Between the plastic lid of a cleaning robot and its bought friction hinge goes a part that spreads the hinge's torque into the lid; 4,000 robots a year need one each. Measured in mm ahead of the hinge axis, the hinge leaf has two M4 threads at 12, 14 to either side of the middle. The lid offers a flat seat from 0 to 56 ahead, between two ribs 47 apart, and takes M4 countersunk screws from above through 3.5 of plastic. Two holes of 9 in the lid leave room for the heads of the hinge's screws. The leaf's face lies 5 below the seat, and the hinge's knuckle rises above that face and reaches 4 ahead. The worst case is a push of 50 N on the open lid's nose, 385 ahead, against the hinge's stop. Wash water may drip on it.

The push makes 50 × (385 - 12) = 18,650 N mm at the hinge's screws. Plastic of this width would yield, so the part is a steel plate.

It is 45 wide, which leaves 1 to each rib, and 5 thick. Across the two 4.5 holes for the hinge's screws, 36 of width remains: 18,650 / (36 × 5² / 6) = 124 MPa, about half the yield of S235. At 3 thick the same sum gives 345 MPa, and the plate would stay bent.

It is 50 long. Four M4 threads lie 48 and 32 ahead of the axis, 12 to either side, so the lid is held by two rows 16 apart. The 5 of thickness takes these threads directly, without nuts.

The plate is laser cut, stays flat, is tapped and then, with its four threads plugged, powder coated against drips.

The part in FreeCAD (millimetres):

```python
"""Lid brace. Takes the hinge's torque 50 into the lid.

The hinge axis lies at y = 197, z = -8.2, and ahead of it is -y; z = 0 is the lid's top face.
"""

import FreeCAD as App
import Part
from FreeCAD import Vector

SIDES = (1, -1)  # left, right
M4_CLEAR = 4.5
BRACE_TOP = -3.5
LEAF_TOP = -8.5
LID_SCREWS, BRACE_SCREWS, BRACE_Y = [(s * 14, 185) for s in SIDES], [(s * 12, y) for s in SIDES for y in (149, 165)], (142, 192)
HEAVY = 5


def pad(x, y, z, w, h, r, length):
    """A block with rounded upright edges, from its low corner."""
    box = Part.makeBox(w, h, length, Vector(x, y, z))
    return box.makeFillet(r, [e for e in box.Edges if e.BoundBox.ZLength > length / 2])


def drill(shape, places, d, start, end):
    """Holes along z, at places in x and y."""
    return shape.cut([Part.makeCylinder(d / 2, end - start, Vector(x, y, start)) for x, y in places])


brace = pad(-45 / 2, BRACE_Y[0], BRACE_TOP - HEAVY, 45, BRACE_Y[1] - BRACE_Y[0], 3, HEAVY)
brace = drill(brace, BRACE_SCREWS, 4, LEAF_TOP - 1, 0)
brace = drill(brace, LID_SCREWS, M4_CLEAR, LEAF_TOP - 1, 0)

result = brace
Part.show(result)
```
